A rover's nose has one wide slot for two lamps and a camera. This part sits behind the slot, carries all three, and forms a dark recess round them. Datum: the slot's middle, on the back of the 3 mm nose sheet.

- Slot: 1,100 wide, 110 high; over the middle 580 its lower edge stands 18 higher.
- Lamps: 440 to each side, 62 high, 25 deep, each on two 4.2 mm tapping screws 160 apart.
- Camera: in the middle, 36 high, 28 deep, on two such screws 66 apart.
- Nothing may stand out past the nose sheet. Each device has a cable at its back.
- Room: a shelf lies 62 below the datum, the bonnet 70 above, the cab's sides 587 to left and right, drawing in to 569 at the nose sheet, level with the shelf.
- The nose is painted before this part goes in, and must show no screws.
- Devices weigh under 1 kg together; two pieces a year.

The camera sets the depth: at 28 mm it needs a recess of 30, and the lamps then lie 5 mm behind the nose sheet. A channel gives that depth with two bends. I cut it from 2 mm 5052-H32, which folds without cracking, and coat it black.

Inside, it is 114 mm high, 2 mm more than the slot at top and bottom, so its edges land on the back of the nose sheet and stay out of sight. At 1,120 mm long it also runs 10 mm past each end of the slot. That alone hides open ends from straight ahead only: from more than 18° to one side you look out through the far one. So each end of the back has a flap, folded forward 30 mm to the nose sheet, where it lands 8 mm past the slot. The flaps are 108 mm high, to keep their bends clear of the long ones. Black sealant, put in after coating, fills the 3 mm slit that this leaves above and below each flap.

It is glued on by those edges. With the devices it weighs about 2 kg, so even a 3 g bump puts little on the bond, and no screw shows on the nose. The back has 3.4 mm pilot holes for the tapping screws, and an 8 mm hole behind each device for its cable.

The model, in CadQuery:

```python
"""Fascia. The dark recess behind the lamp slot.

x forward, y left, z up, from the rover's origin; the brief's datum lies at (2322, 0, 1015).
"""

import cadquery as cq

PILOT = 3.4  # for ST4.2 tapping screws


def both(size):
    return -size, size


PANEL_T = 2
NOSE_X = 2322
LAMP_SLOT, FASCIA_DEPTH, NOSE_LAMP_Y = (550, 960, 1070), 30, 440  # half width, bottom, top
FASCIA_Z = (LAMP_SLOT[1] + LAMP_SLOT[2]) / 2
FLAP_H = 108  # sealant fills the slits above and below the end flaps
FLAT_LAMP_SCREW = 80
CAMERA_SCREW = 33

back, low, high = NOSE_X - FASCIA_DEPTH, LAMP_SLOT[1] - 2, LAMP_SLOT[2] + 2
end = LAMP_SLOT[0] + 10
inside = end - PANEL_T


def block(depth, width, height, bends, radius):
    """A block that reaches back from the nose, with its rear edges rounded."""
    return (
        cq.Workplane("XY", origin=(NOSE_X - depth, 0, FASCIA_Z))
        .box(depth, width, height, centered=(False, True, True))
        .edges(bends)
        .fillet(radius)
    )


fascia = block(FASCIA_DEPTH + PANEL_T, 2 * end, high - low + 2 * PANEL_T, "|Y and <X", 2 * PANEL_T).cut(
    block(FASCIA_DEPTH, 2 * end, high - low, "|Y and <X", PANEL_T)
)

# relief between the flaps' bends and the long ones
fascia = fascia.cut(
    cq.Workplane("XY", origin=(back, 0, FASCIA_Z))
    .pushPoints([(0, y) for y in both(end)])
    .box(10, 10, high - low - 2 * PANEL_T)
)

# the back again, with a flap at each end
flaps = block(FASCIA_DEPTH + PANEL_T, 2 * end, FLAP_H, "|Z and <X", 2 * PANEL_T).cut(
    block(FASCIA_DEPTH, 2 * inside, FLAP_H, "|Z and <X", PANEL_T)
)
fascia = fascia.union(flaps)

rear = cq.Workplane("YZ", origin=(back, 0, FASCIA_Z))
screws = [(y + u, 0) for y in both(NOSE_LAMP_Y) for u in both(FLAT_LAMP_SCREW)] + [(u, 0) for u in both(CAMERA_SCREW)]
fascia = fascia.cut(rear.pushPoints(screws).circle(PILOT / 2).extrude(-PANEL_T))
fascia = fascia.cut(rear.pushPoints([(y, 0) for y in (*both(NOSE_LAMP_Y), 0)]).circle(8 / 2).extrude(-PANEL_T))

result = fascia
```
